- Turns a robot finger sideways, through 12 to 15°, when a worm drives it.
- Worm: hardened, single start, right hand, module 0.5, pitch diameter 6, its axis 10 mm from the finger's pivot. 28 worm turns make one turn of the finger.
- The finger's pivot ends in a key, 5.92 round with two flats 4.02 apart, pressed in from one side.
- One design serves three fingers. Seen from the pivot, the worm lies up to 35° to either side of the flats' direction, depending on finger and travel.
- Peak torque 2.0 N m, in either direction; the worm also holds the finger with the power off.
- A round room of 7.85 mm radius surrounds it.
- Greased, inside the palm; 1,200 a year.

At a pitch radius of 7 mm, 2.0 N m puts 286 N on the teeth. On a part this small that calls for hard flanks, so I use 16MnCr5, milled, case-hardened and polished. The teeth are throated: they wrap round the worm and bear along lines, where straight teeth would touch almost at points. The sector is 4 mm wide.

The finger moves by about one tooth, yet the fan has nine. They span 116°, or 58° to each side of the flats' direction. With the worm 35° off the middle, 23° of teeth remain beyond it, so one part fits all three fingers.

The hole is 5.9 mm with flats 4 mm apart, broached, 0.02 mm tighter than the key. The press fit leaves no play between sector and finger. The hub keeps 1.3 mm of steel beside the flats. The rest of the wheel is left off.

The model, in FreeCAD:

```python
"""Spread sector."""

import math
import FreeCAD as App
import Part
from FreeCAD import Vector

MODULE, PRESSURE_ANGLE, BACKLASH = 0.5, 20, 0.05
WORM_PITCH_D = 6
WORM_D = WORM_PITCH_D + 2 * MODULE
LEAD = math.pi * MODULE
SECTOR_TEETH = 28
SWING_TEETH = 20
PROFILE_SHIFT = {SWING_TEETH: 0.4}  # only for a wheel of 20 teeth; this one, of 28, has no shift
WHEEL_W = 4
THROAT_ROOT_R, THROAT_TIP_R = WORM_D / 2 + MODULE / 4, 12  # how a throated wheel's roots and tips curve round its worm
SECTOR_HUB_R = 3.3
SPREAD_FAN = 9
SPREAD_HUB_R = 4.3
TRUNNION_KEY = (5.9, 4)


def turn(point, angle):
    """A point of a sketch, turned about the sketch's origin."""
    u, v = point
    c, s = math.cos(math.radians(angle)), math.sin(math.radians(angle))
    return (u * c - v * s, u * s + v * c)


def outline(*corners):
    """A polygon; a third number rounds that corner."""
    points = [Vector(c[0], c[1], 0) for c in corners]
    runs = []
    for i, corner in enumerate(corners):
        p = points[i]
        if len(corner) == 2:
            runs.append((p, None, p))
            continue
        radius = corner[2]
        before = (points[i - 1] - p).normalize()
        after = (points[(i + 1) % len(points)] - p).normalize()
        half = before.getAngle(after) / 2
        inward = (before + after).normalize()
        start = p + before * (radius / math.tan(half))
        middle = p + inward * (radius / math.sin(half) - radius)
        end = p + after * (radius / math.tan(half))
        runs.append((start, middle, end))
    edges = []
    for (start, middle, end), following in zip(runs, runs[1:] + runs[:1]):
        if middle is not None:
            edges.append(Part.Arc(start, middle, end).toShape())
        edges.append(Part.LineSegment(end, following[0]).toShape())
    return Part.Face(Part.Wire(edges))


def pitch_radius(teeth):
    return MODULE * teeth / 2


def centres(teeth):
    return pitch_radius(teeth) + PROFILE_SHIFT.get(teeth, 0) * MODULE + WORM_PITCH_D / 2


def tip_radius(teeth, z):
    """Of a throated wheel, that far from its mid-plane."""
    return centres(teeth) - WORM_PITCH_D / 2 + MODULE + THROAT_TIP_R - math.sqrt(THROAT_TIP_R**2 - z * z)


def gap_flank(teeth, z, count=6):
    """From root to tip, the flank that the worm's thread generates in the plane z, on the +y side of a tooth gap that lies on +x."""
    pitch, axis, reach = pitch_radius(teeth), centres(teeth), math.sqrt(THROAT_ROOT_R**2 - z * z)

    def swept(radius, share):
        depth = reach + share * (axis - radius - reach)
        half = (LEAD / 2 + BACKLASH) / 2 - (math.hypot(depth, z) - WORM_PITCH_D / 2) * math.tan(math.radians(PRESSURE_ANGLE))
        thread = half + LEAD * math.atan2(z, depth) / math.tau
        roll = math.acos(min((axis - depth) / radius, 1))
        return math.degrees(thread / pitch + abs(roll - radius * math.sin(roll) / pitch))

    radii = [axis - reach + (tip_radius(teeth, z) - axis + reach) * (k / count) ** 2 for k in range(count + 1)]
    return [turn((radius, 0), max(swept(radius, k / 80) for k in range(81))) for radius in radii]


def throated_wheel(teeth, width):
    """A wheel about z whose teeth wrap round the worm, and bear on it along lines; one is centred on +x."""
    sections = []
    for z in (width * k / 6 for k in range(-3, 4)):
        rising = [turn(p, -180 / teeth) for p in gap_flank(teeth, z)]
        falling = [turn((u, -v), 180 / teeth) for u, v in reversed(gap_flank(teeth, -z))]
        edges = []
        for k in range(teeth):
            angle = 360 * k / teeth
            for flank, onward in ((rising, falling[0]), (falling, turn(rising[0], 360 / teeth))):
                points = [Vector(*turn(p, angle), z) for p in flank]
                curve = Part.BSplineCurve()
                curve.interpolate(Points=points, Parameters=[float(i) for i in range(len(points))])
                edges.append(curve.toShape())
                edges.append(Part.LineSegment(points[-1], Vector(*turn(onward, angle), z)).toShape())
        sections.append(Part.Wire(edges))
    return Part.makeLoft(sections, True, False, False, 8)


def fan(teeth):
    """The corners round a fan of teeth that ends in a tooth gap on each side."""
    root, half_angle = pitch_radius(SECTOR_TEETH) - 1.25 * MODULE - 0.1, 180 * teeth / SECTOR_TEETH
    return [turn((r, 0), side * half_angle) for r, side in ((root, -1), (14, -1), (14, 0), (14, 1), (root, 1))]


def trunnion_key():
    """A round with two flats, which lie along x."""
    diameter, flats = TRUNNION_KEY
    barrel = Part.makeCylinder(diameter / 2, 2 * WHEEL_W, Vector(0, 0, -WHEEL_W))
    return barrel.common(Part.makeBox(2 * diameter, flats, 4 * WHEEL_W, Vector(-diameter, -flats / 2, -2 * WHEEL_W)))


def spread_outline():
    corners = fan(SPREAD_FAN)
    waist = SECTOR_HUB_R * corners[-1][0] / corners[-1][1]
    return outline((waist, -SECTOR_HUB_R, 1.7), *corners[1:-1], (waist, SECTOR_HUB_R, 1.7), (-SPREAD_HUB_R, SECTOR_HUB_R, 2.5), (-SPREAD_HUB_R, -SECTOR_HUB_R, 2.5))


blank = spread_outline().translated(Vector(0, 0, -WHEEL_W)).extrude(Vector(0, 0, 2 * WHEEL_W))
sector = throated_wheel(SECTOR_TEETH, WHEEL_W)
sector = sector.common(blank)
sector = sector.cut(trunnion_key())

result = sector
Part.show(result)
```
